Job: carry a 0.8 kg optical sensor beside the axis of a robot's wrist, and bring it back to the same place whenever it is refitted. Datum: the wrist's axis on its tool face, x toward the sensor, z into the wrist.

Tool face, ISO 9409-1-50-4-M6:
- a 63 mm spigot, 6.5 mm high, on a body 90 mm across;
- M6 threads, 8 mm deep, at (±17.7, ±17.7);
- a 6 mm pin hole at (0, -25).

Sensor:
- flat top, x from 26 to 126 and y ±27, no more than 15 mm from the tool face;
- M4 threads, 9.2 mm deep, at x 50 and 100, y ±12;
- 4 mm pin holes, 6.5 mm deep, at (40, 0) and (114, 0).

Load: a 200 N shove at x = 126, with no lasting bend. The whole must stay light, because the wrist carries it. Splashes and dust. 1,000 a year.

A flat plate joins two parallel faces most directly, so this is 12 mm flat bar in 6061-T6, milled in two set-ups.

A recess 2 mm deep takes the 63 mm spigot and centres the bracket. A pressed 6 mm pin sets its angle. That leaves 10 mm under the tool face. The M6 heads are sunk 4.4 mm from below, so M6 × 12 screws keep 6.4 mm in the wrist's threads. The heads stand out 1.6 mm, but end 3 mm short of the sensor.

The sensor hangs on four countersunk M4 screws from above. Its two pins are pressed into blind holes 74 mm apart, so small play in them turns it very little.

The outline is 94 mm wide at the wrist and tapers to the sensor's 54 mm, which saves weight where bending is least. The shove makes 22 Nm at the outer M6 holes, where 72 mm of width remains: about 18 MPa.

The model, in CadQuery:

```python
"""Sensor bracket. The axes run as in the brief, but the origin lies 92.2 mm further into the wrist, so the tool face is at z = -92.2."""

import math
import cadquery as cq

TOOL_FACE = 92.2
FIT = 0.02
DOWEL_GRIP = 0.02
LEAD = 0.5  # lead-in chamfer
PIN_SEAT = 6
CLEARANCE = {3: 3.4, 4: 4.5, 5: 5.5, 6: 6.6, 8: 9.0}
HEAD = {3: 5.5, 4: 7, 5: 8.5, 6: 10, 8: 13}


def tan(degrees):
    return math.tan(math.radians(degrees))


TOOL_SPIGOT_R = 31.5
TOOL_BOLT_R = 25
TOOL_PIN_D = 6
BRACKET_T, BRACKET_BACK, BRACKET_HALF, BRACKET_CORNER, BRACKET_RECESS, BRACKET_SINK = 12, -45, 47, 17, 2, 4.4
BRACKET_TOP = -TOOL_FACE + BRACKET_RECESS
CASE_TOP = BRACKET_TOP - BRACKET_T
CASE_FROM = 26
CASE_TO = 126
CASE_HALF = 27
CASE_PINS, CASE_PIN_D = [(40, 0), (114, 0)], 4
CASE_BOLTS = [(x, y) for x in (50, 100) for y in (-12, 12)]


def turned(points):
    """A solid turned about Z from corners (r, z)."""
    return cq.Workplane("XZ").polyline(points).close().revolve(360, (0, 0), (0, 1))


def pin_hole(d, deep):
    """A blind reamed hole that runs up from z = 0, with what its drill leaves."""
    core = d / 2 - 0.1
    return turned([(0, -0.3), (0, deep + 0.5 + core * tan(20)), (core, deep + 0.5), (core, deep), (d / 2, deep), (d / 2, -0.3)])


def counterbore(d):
    """Diameter and depth for a cap screw's head."""
    return HEAD[d] + 1, d + 0.2


back, c = BRACKET_BACK, BRACKET_CORNER
half = [(back, BRACKET_HALF - c), (back + c, BRACKET_HALF), (CASE_FROM, BRACKET_HALF), (CASE_TO, CASE_HALF)]
seat = TOOL_SPIGOT_R + FIT  # takes the 63 mm spigot of ISO 9409-1

top = cq.Workplane("XY", origin=(0, 0, BRACKET_TOP))
underside = cq.Workplane(cq.Plane(origin=(0, 0, CASE_TOP), xDir=(1, 0, 0), normal=(0, 0, -1)))

piece = (
    cq.Workplane("XY", origin=(0, 0, CASE_TOP))
    .polyline([(x, -y) for x, y in half] + half[::-1])
    .close()
    .extrude(BRACKET_T)
    .cut(turned([(0, -TOOL_FACE), (seat, -TOOL_FACE), (seat, BRACKET_TOP - LEAD), (seat + LEAD, BRACKET_TOP), (0, BRACKET_TOP)]))
    # tool bolts
    .copyWorkplane(underside)
    .polarArray(TOOL_BOLT_R, 45, 360, 4)
    .cboreHole(CLEARANCE[6], counterbore(6)[0], BRACKET_SINK, BRACKET_T)
    # tool pin
    .copyWorkplane(top)
    .pushPoints([(0, -TOOL_BOLT_R)])
    .hole(TOOL_PIN_D - DOWEL_GRIP)
    # case bolts, for ISO 10642 heads
    .copyWorkplane(top)
    .pushPoints(CASE_BOLTS)
    .cskHole(CLEARANCE[4], 2 * 1.12 * 4, 90)
)

for x, y in CASE_PINS:
    piece = piece.cut(pin_hole(CASE_PIN_D - DOWEL_GRIP, PIN_SEAT).translate((x, y, CASE_TOP)))

result = piece
```
